A toy car's wheel carries seven slanted rollers between two hubs; this is the hub on the car's side, for the wheels of one hand. From the wheel's centre, with z toward the car, the first roller's pin (1.5 × 41 mm) runs through (28, 0, 0) toward (28, −14.5, 14.5), and the others follow every 360/7°. Roller cores end 17.6 mm from the pin's middle. Tyres are 15 mm thick, 10.8 at their ends, and roll on a radius of 35.5, which the hub must not reach. The drive is a 7 mm hexagon from z 12.5 down to 3.5, then a nose of about 5.5 mm to −2.6. The outer hub offers three 4.6 mm bosses with threads, ending at z −0.5, on a radius of 11.5 at 0, 102.9 and 205.7°. The axle's case stands at z 18.6, but its 7 mm tube round the wheel's shaft reaches on to z 12.8. Stall torque is 0.13 N·m; a fall may bring 5 J. Yearly: 200,000.

The hub must hold one end of every pin and still go on after the rollers are in place. I mould it in ABS as a seven-lobed star round a dish, with its face at z 17, which leaves 1.6 mm to the axle's case. The case's tube reaches into the dish, whose floor at z 9.5 stays 3.3 mm clear of its end.

Each lobe has a tab square to its pin, 4 mm thick and 0.2 mm from the roller's end. The pin's pocket is open toward the wheel's middle plane, so the hub slides over the pins that lie in the outer hub, and the two then trap them with no clips. The lobes' tips stay 0.8 mm inside the rolling radius.

In the dish a sleeve 10.4 mm across holds a hexagonal socket, 7.1 across flats and 6 mm deep, for the drive. A thinner collar guides the nose.

Three sleeves reach down to the outer hub's bosses. Each has a 4.8 mm socket, 1 mm deep, that centres the two hubs before the screws go in. The screw heads sink into 4.8 mm recesses. The sleeves' roots have a 0.3 mm radius, as they take the knocks.

The part in CadQuery (millimetres):

```python
"""Inner hub B."""

import math
import cadquery as cq


def polar(radius, angle):
    return radius * math.cos(math.radians(angle)), radius * math.sin(math.radians(angle))


WALL = 1.2
RIB = 1.0
DRAFT, HIDDEN_DRAFT = math.tan(math.radians(1)), math.tan(math.radians(0.7))
ROOT_R = WALL / 4
PLAY = 0.2  # running clearance of moulded fits
SCREW_D = 2.3
CLEAR_D = 2.5
RECESS_D = 4.8
BOSS_D = 2 * SCREW_D
WHEEL_R = 35.5
HUB_FACE = 17
ROLLERS = 7
ROLLER_CIRCLE = 28
CORE_HALF = 17.6
ROLLER_PIN_D, ROLLER_PIN_L = 1.5, 41  # hardened
LOBE = [(30.2, -5.9), (29.5, 3.5), (29.5, 11.5), (30.9, 14.6), (30.2, 17), (27.8, 19.2)]  # one seventh of the star
LOBE_PANEL = [(22.2, 1.4), (28.3, 4.4), (28.3, 12.2), (19, 12.2)]
LOBE_FOOT, LOBE_THICK = 9.5, 4
VALLEY_TOP, VALLEY_Z = 14.8, 11.6
HUB_PARTING = 13
DISH_R, DISH_FLOOR = 20, 9.5
HUB_SEAT, HUB_JOINT, HUB_SCREW_CIRCLE = 2.6, 0.5, 11.5
HUB_SCREW_LOBES = (0, 2, 4)
COUPLER_HEX = 7  # 7 mm wheel hexagon
COUPLER_NOSE_D = 5.4
COUPLER_SHOULDER = -3.5
HUB_SCREWS = [polar(HUB_SCREW_CIRCLE, 360 / ROLLERS * k) for k in HUB_SCREW_LOBES]
STAR = [polar(math.hypot(x, y), math.degrees(math.atan2(y, x)) + 360 / ROLLERS * k) for k in range(ROLLERS) for x, y in LOBE]


def inset(outline, by):
    """An outline with its edges moved inward."""
    edges = list(zip(outline, [*outline[1:], outline[0]]))
    turn = math.copysign(1, sum(a[0] * b[1] - b[0] * a[1] for a, b in edges))
    lines = []
    for a, b in edges:
        nx, ny = turn * (a[1] - b[1]) / math.dist(a, b), turn * (b[0] - a[0]) / math.dist(a, b)
        lines.append((nx, ny, nx * a[0] + ny * a[1] + by))
    return [((c * e - b * f) / (a * e - b * d), (a * f - c * d) / (a * e - b * d))
            for (a, b, c), (d, e, f) in zip([lines[-1], *lines[:-1]], lines)]


def faceted(*rings):
    """A loft with flat facets through rings of corners."""
    outlines = [rings[0], rings[-1]]
    for low, high in zip(rings, rings[1:]):
        outlines += [[low[k - 1], low[k], high[k], high[k - 1]] for k in range(len(low))]
    faces = [cq.Face.makeFromWires(cq.Wire.makePolygon(outline, close=True)) for outline in outlines]
    return cq.Workplane(obj=cq.Solid.makeSolid(cq.Shell.makeShell(faces)))


def pad(outline, *levels):
    """An outline extruded along z with bevels: each level is (z, inset)."""
    return faceted(*[[(x, y, z) for x, y in inset(outline, by)] for z, by in levels])


def hexagon(across_flats):
    return [polar(across_flats / math.sqrt(3), 60 * k) for k in range(6)]


def turned(*profile):
    """A profile of (radius, z) revolved about z."""
    return cq.Workplane("XZ").polyline(profile).close().revolve(360, (0, 0, 0), (0, 1, 0))


def rod(d, z0, z1):
    return cq.Workplane("XY", origin=(0, 0, z0)).circle(d / 2).extrude(z1 - z0)


def post(d, root, tip):
    """A boss or core pin, d across at its tip, with draft."""
    return turned((0, root), (d / 2 + abs(tip - root) * HIDDEN_DRAFT, root), (d / 2, tip), (0, tip))


def hub_star():
    """The lobed outline of a hub, drafted both ways from its parting line."""
    return pad(STAR, (LOBE_FOOT, 0.15), (HUB_PARTING, 0), (HUB_FACE, 0.15))


def pleat(depth):
    """The valley between two lobes: a tab square to its roller's pin, and a flank. Depth 0 is the face, 1 the back."""
    back = (CORE_HALF + PLAY + LOBE_THICK) * math.sqrt(2)
    corner, shoulder = STAR[len(LOBE)], STAR[len(LOBE) + 1]
    top = cq.Vector(VALLEY_TOP, back - HUB_FACE, HUB_FACE)
    low = cq.Vector(corner[0], back - VALLEY_Z, VALLEY_Z)
    run, tab = low - top, cq.Vector(0, -1, 1)
    flank = cq.Vector(*shoulder, HUB_FACE) - low
    flank = flank * (1 / flank.z)
    sink = tab * (WALL / abs(tab.dot(run.cross(flank).normalized()))) + flank * (LOBE_THICK / abs(flank.dot(run.cross(tab).normalized())))
    start = top - sink * depth
    return faceted(*[[p, p + tab * 20, p + flank * 20] for p in (start - run * 0.3, start + run * 2.5)])


def hub_rim():
    reach, half = (ROLLER_PIN_L / 2 + 0.1) / math.sqrt(2), (ROLLER_PIN_D / 2 + 0.05) / math.sqrt(2)
    slot = [(reach - half, reach + half), (reach + half, reach - half), (reach + half + 0.1, LOBE_FOOT - 1), (LOBE_FOOT - 1 - 2 * half, LOBE_FOOT - 1)]
    pocket = faceted(*[[(ROLLER_CIRCLE + side * (ROLLER_PIN_D / 2 + 0.05 + (reach - z) * DRAFT), y, z) for y, z in slot] for side in (-1, 1)])
    valley_back = pleat(1).intersect(rod(2 * WHEEL_R + 2, LOBE_FOOT, HUB_FACE - 0.5))
    valley = pleat(0)
    panel = pad(LOBE_PANEL, (HUB_FACE, 0), (HUB_FACE - 0.35, 0.3))
    angles = [360 / ROLLERS * k for k in range(ROLLERS)]

    rim = rod(2 * WHEEL_R + 2, HUB_FACE - WALL - 0.1, HUB_FACE)
    for angle in angles:
        rim = rim.union(valley_back.rotate((0, 0, 0), (0, 0, 1), angle))
    rim = rim.intersect(hub_star())
    for tool in (valley, panel, pocket):  # the last is the pin's pocket
        for angle in angles:
            rim = rim.cut(tool.rotate((0, 0, 0), (0, 0, 1), angle))
    return rim.cut(rod(2 * DISH_R + 1, 0, HUB_FACE))


def dish_back():
    """The hidden side of a hub's dish, from the rim to the floor."""
    return [(DISH_R + 0.6, HUB_FACE), (DISH_R + 1.4, HUB_FACE - WALL), (DISH_R - 4.4, DISH_FLOOR - WALL)]


def make_inner_hub():
    """It faces the other way from the outer hub, and is driven by the coupler's hexagon."""
    hub = hub_rim().union(
        turned(*dish_back(), (5.2, DISH_FLOOR - WALL), (5.1, -COUPLER_SHOULDER - WALL), (4, -COUPLER_SHOULDER - WALL), (3.9, PLAY - HUB_SEAT),
               (COUPLER_NOSE_D / 2 + 0.1, PLAY - HUB_SEAT), (COUPLER_NOSE_D / 2 + 0.2, DISH_FLOOR), (DISH_R - 5, DISH_FLOOR), (DISH_R, HUB_FACE)))
    hub = hub.cut(pad(hexagon(COUPLER_HEX + 0.1), (-COUPLER_SHOULDER, 0), (DISH_FLOOR - 0.3, -0.06), (DISH_FLOOR, -0.35)))
    screws = [(x, -y, 0) for x, y in HUB_SCREWS]
    for place in screws:
        hub = hub.union(post(RECESS_D + 2 * RIB, DISH_FLOOR - WALL, -HUB_JOINT - 1).translate(place))
    # the roots of the screw posts and of the middle tube
    hub = hub.edges("%CIRCLE").filter(
        lambda e: abs(e.Center().z - (DISH_FLOOR - WALL)) < 0.1 and e.radius() < 6
    ).fillet(ROOT_R)
    for place in screws:
        for tool in (post(RECESS_D, DISH_FLOOR, 1.5 - HUB_JOINT), rod(CLEAR_D, -HUB_JOINT, 2), post(BOSS_D + PLAY, -HUB_JOINT - 1, -HUB_JOINT)):
            hub = hub.cut(tool.translate(place))
    return hub.mirror("XZ")


result = make_inner_hub()
```
